Fourteen cores leave a motor in two leads. A pull of 100 N on the leads must not reach the joints inside. y is measured from the motor's axis, z forward from its rear end, x across.

The cores lie side by side over 19.3 mm, on a rubber pad 2 mm thick stuck to a flat seat at y 26. For x below 2.2 they are 0.9 to 1.3 mm thick, above it 1.7 mm. The seat has M3 threads at x ±13.5, z 26.

The cores come up from the rear along the pad, and the leads leave rearward at y 48.5. Between the two is a channel 22 mm wide at its mouth, narrowing 2 degrees a side. Its roof rises forward at 36 degrees from y 26.7, z 34.5. Beyond y 41 a gasket lies at z 36.5.

It is warm there, and the insulation must not be cut. Volume: 8,000 a year.

Squeezing alone would have to hold all 100 N on thin insulation. The route helps: the cores come up, cross the channel and go back down, 180 degrees in all. Laid round a smooth bollard with friction near 0.3, they pass on only 1/2.5 of the pull, about 40 N.

So bar and bollard are one moulding in PPS-GF40, rounded where the cores bend. Knee and bollard both have a radius of 4.3 mm, and a web at the roof's 36 degrees joins them. The bollard's sole hangs 0.2 mm above the gasket and comes to rest on it under a pull.

Two feet stand on the seat, so the screws can't crush the cores. Between them the bar's face is 3.0 mm from the seat over the thick cores and 2.5 mm over the thin ones. Every core then sinks 0.4 to 0.8 mm into the pad. But over the thin cores the bar's face stands 0.5 mm proud of the knee. If it ended forward in a square edge, a pull would bend them about 25 degrees over it and could cut their insulation, so that edge has a radius of 0.4 mm. The bollard is 20.6 mm wide at most, which clears the channel.

CAD program (build123d, mm):

```python
"""Lead clamp. Its feet come down on the anvil when the cores lie 0.4 to 0.8 deep in the pad."""

import math
from build123d import *

BRACKET_Z = 36.5
DRAFT = 2
LEAN = math.tan(math.radians(DRAFT))
SHUT_OFF = 4  # lean of the faces on which the halves of a die or mould shut on each other
SHUT_LEAN = math.tan(math.radians(SHUT_OFF))
CLEAR = 3.4
OUTLET_Z = 43
RAMP = 36
ANVIL_Y, ANVIL_HALF, ANVIL_Z = 26, 16.5, 22.3
GRIP_Z = 26
GRIP_H = 7
GRIP_HALF = 10.3
GRIP_GAP, GRIP_STEP, GRIP_STEP_X, GRIP_T = 3, 0.5, 2.2, 6.5  # over the anvil; the step reaches the thin cores
GRIP_EDGE = 0.4  # rounds the step's forward edge, over which a pull bends the thin cores
GRIP_ROOM_HALF = GRIP_HALF + 0.35  # between the feet, at their soles
GRIP_SCREW_X = 13.5
BOLLARD_R, BOLLARD_RUN, BOLLARD_WEB = 4.3, 11, 2.4


def polar(radius, angle):
    return radius * math.cos(math.radians(angle)), radius * math.sin(math.radians(angle))


GRIP_AT = [(x, GRIP_Z) for x in (GRIP_SCREW_X, -GRIP_SCREW_X)]  # x and z
KNEE = Vector(ANVIL_Y + GRIP_GAP + BOLLARD_R, GRIP_Z + GRIP_H / 2)  # y and z of the centre of the cores' first bend
BOLLARD = KNEE + Vector(polar(BOLLARD_RUN, RAMP))


def level(z):
    return Plane.XY.offset(z)


def grip_profile():
    """The lead clamp seen from the side: its bar, the knee, the web up the ramp and the bollard, whose sole rests on the gasket under a pull."""
    face, back, low = ANVIL_Y + GRIP_GAP, ANVIL_Y + GRIP_T, GRIP_Z - GRIP_H / 2
    out, slope = Vector(polar(1, RAMP + 90)), math.tan(math.radians(RAMP))
    under = KNEE + out * (BOLLARD_R - BOLLARD_WEB)
    sole = BRACKET_Z + 0.2
    nose = BOLLARD + Vector(polar(BOLLARD_R, 12))
    with BuildSketch(Plane.YZ) as profile:
        with BuildLine():
            RadiusArc((face, KNEE.Y), KNEE + out * BOLLARD_R, BOLLARD_R)
            Line(KNEE + out * BOLLARD_R, BOLLARD + out * BOLLARD_R)
            RadiusArc(BOLLARD + out * BOLLARD_R, nose, BOLLARD_R)
            Polyline(nose, (under.X + (sole - under.Y) / slope, sole), (back, under.Y + (back - under.X) * slope),
                     (back, low + GRIP_T * LEAN), (face, low + GRIP_GAP * LEAN), (face, KNEE.Y))
        make_face()
    return profile.sketch


def grip_room():
    """The room between the lead clamp's feet, for pad and cores."""
    half, face = GRIP_ROOM_HALF - GRIP_GAP * SHUT_LEAN, ANVIL_Y + GRIP_GAP
    with BuildPart() as room:
        with BuildSketch(level(ANVIL_Z - 1)):
            Polygon((-GRIP_ROOM_HALF, ANVIL_Y), (GRIP_ROOM_HALF, ANVIL_Y), (half, face), (GRIP_STEP_X + 0.2, face), (GRIP_STEP_X, face - GRIP_STEP), (-half, face - GRIP_STEP), align=None)
        extrude(amount=KNEE.Y - ANVIL_Z + 1)
    return room.part


reach = BOLLARD.X + BOLLARD_R + 1
with BuildPart() as clamp:
    extrude(grip_profile(), amount=GRIP_HALF, both=True)
    with BuildSketch():
        Polygon((-GRIP_HALF, ANVIL_Y), (GRIP_HALF, ANVIL_Y), (GRIP_HALF - 0.4, reach), (0.4 - GRIP_HALF, reach), align=None)
    extrude(amount=OUTLET_Z, mode=Mode.INTERSECT)
    with BuildSketch(Plane.XZ.offset(-ANVIL_Y)):
        with Locations((0, GRIP_Z)):
            RectangleRounded(2 * ANVIL_HALF, GRIP_H, 1)
    extrude(amount=GRIP_T, dir=(0, 1, 0), taper=DRAFT)
    add(grip_room(), mode=Mode.SUBTRACT)
    fillet(clamp.edges().sort_by_distance((0, ANVIL_Y + GRIP_GAP - GRIP_STEP, KNEE.Y))[0], GRIP_EDGE)
    with BuildSketch(Plane.XZ.offset(-ANVIL_Y)):
        with Locations(*GRIP_AT):
            Circle(CLEAR / 2)
    extrude(amount=-GRIP_T, mode=Mode.SUBTRACT)

result = clamp.part
```
